Bottom of a hanging tool column, which holds its sheet covers and closes it from below.

- Datum: the column's axis; x across, y along the arm, negative toward the arm.
- It is carried by a square-ended tube, 80 mm in x and 100 mm in y, with a 4 mm wall, centred on the axis.
- The covers' inner faces lie at x = −143.5 and 70.5, y = −98.5 and 93.5.
- Their 1.5 mm lips fold in under this part and are held by M5 screws from below, at (−105, −88), (−10, −88), (60, −62) and (60, 55).
- The inside can't be reached once the covers are on.
- Load: the covers, and a 200 N knock at any edge.
- Indoors, at knee to hip height.
- 30 a year.

Since nobody can hold a nut inside, the threads have to be in this part. That sets its thickness: 6 mm of S235 gives an M5 screw seven turns, where cover-gauge sheet would give barely two. The plate is laser-cut, tapped and welded to the tube's end.

It measures 209 × 187 mm and stays 2.5 mm inside the covers on all sides. That gap absorbs bending and welding tolerances, so the covers close without being forced. The corners have a 4 mm radius.

The tube sits well off the plate's middle, so the longest overhang is 101 mm. A 200 N knock there gives 20 N m. Counting only the 100 mm of plate beside the tube, the section modulus is 600 mm³ and the stress 34 MPa. No ribs are needed, and the space above stays free for valves and hoses.

CAD program (build123d, mm):

```python
"""Column base. z = 0 lies on top of the column, 650 above this plate's underside."""

import math
from build123d import *

BOX_LEFT = -145
BOX_RIGHT = 72
BOX_FRONT = -100
BOX_BACK = 95
BOX_H = 650
COVER_SCREW_IN = 12
BASE_PLATE_T = 6
G18, G14, G12 = 9.73, 13.16, 20.96  # ISO 228 ports
PITCH = {4: 0.7, 5: 0.8, 6: 1, 8: 1.25, 10: 1.5, 12: 1.75, 16: 2, 20: 2.5, G18: 0.907, G14: 1.337, G12: 1.814}
CORE = {4: 3.3, 5: 4.2, 6: 5, 8: 6.8, 10: 8.5, 12: 10.2, 16: 14, 20: 17.5, G18: 8.8, G14: 11.8, G12: 19.1}
DRILL_POINT = 118
Z = Vector(0, 0, 1)
DOWN = (Align.CENTER, Align.CENTER, Align.MAX)


def outline(points):
    """A sketch through corners (u, v), or (u, v, radius) where one is rounded."""
    ends, edges = [], []
    for before, corner, after in zip([points[-1], *points], points, [*points[1:], points[0]]):
        p = Vector(*corner[:2])
        a, b = (Vector(*before[:2]) - p).normalized(), (Vector(*after[:2]) - p).normalized()
        radius, half = (corner[2] if len(corner) > 2 else 0), math.radians(a.get_angle(b)) / 2
        ends.append((p + a * radius / math.tan(half), p + b * radius / math.tan(half)))
        if radius:
            edges.append(Edge.make_three_point_arc(ends[-1][0], p + (a + b).normalized() * (radius / math.sin(half) - radius), ends[-1][1]))
    edges += [Edge.make_line(a[1], b[0]) for a, b in zip(ends, [*ends[1:], ends[0]]) if (a[1] - b[0]).length > 1e-6]
    return Face(Wire.combine(edges)[0])


def frame(u0, u1, v0, v1, radius=0):
    return outline([(u0, v0, radius), (u1, v0, radius), (u1, v1, radius), (u0, v1, radius)])


def along_z(sketch, z0, z1, mode=Mode.ADD):
    """Extrudes a sketch in (x, y) from z0 to z1."""
    extrude(Plane.XY.offset(z0) * sketch, z1 - z0, dir=Z, mode=mode)


def aim(point, way):
    """A place at a point, with -z along way."""
    return Plane(point, z_dir=-Vector(way)).location


def stub(points, way, d, length, mode=Mode.ADD):
    with Locations(*[aim(p, way) for p in points]):
        Cylinder(d / 2, length, align=DOWN, mode=mode)


def drill(points, way, d, depth, blind=False):
    stub(points, way, d, depth, Mode.SUBTRACT)
    if blind:
        with Locations(*[aim(Vector(p) + way * depth, way) for p in points]):
            Cone(0, d / 2, d / 2 / math.tan(math.radians(DRILL_POINT / 2)), align=DOWN, mode=Mode.SUBTRACT)


def tap(points, way, d, depth, blind=False, core=None):
    """A thread at its major diameter; a blind one is drilled three pitches deeper."""
    drill(points, way, d, depth)
    if blind:
        drill(points, way, core or CORE[d], depth + math.ceil(3 * PITCH[d]), blind=True)


def at_z(z, points):
    return [(u, v, z) for u, v in points]


COVER_SCREWS_FRONT = [(x, BOX_FRONT + COVER_SCREW_IN) for x in (-105, -10)]
COVER_SCREWS_SIDE = [(BOX_RIGHT - COVER_SCREW_IN, y) for y in (-62, 55)]
COVER_SCREWS = COVER_SCREWS_FRONT + COVER_SCREWS_SIDE


def column_plate(z0, z1):
    along_z(frame(BOX_LEFT + 4, BOX_RIGHT - 4, BOX_FRONT + 4, BOX_BACK - 4, 4), z0, z1)


with BuildPart() as plate:
    column_plate(-BOX_H, BASE_PLATE_T - BOX_H)
    tap(at_z(-BOX_H, COVER_SCREWS), Z, 5, BASE_PLATE_T)

result = plate.part
```
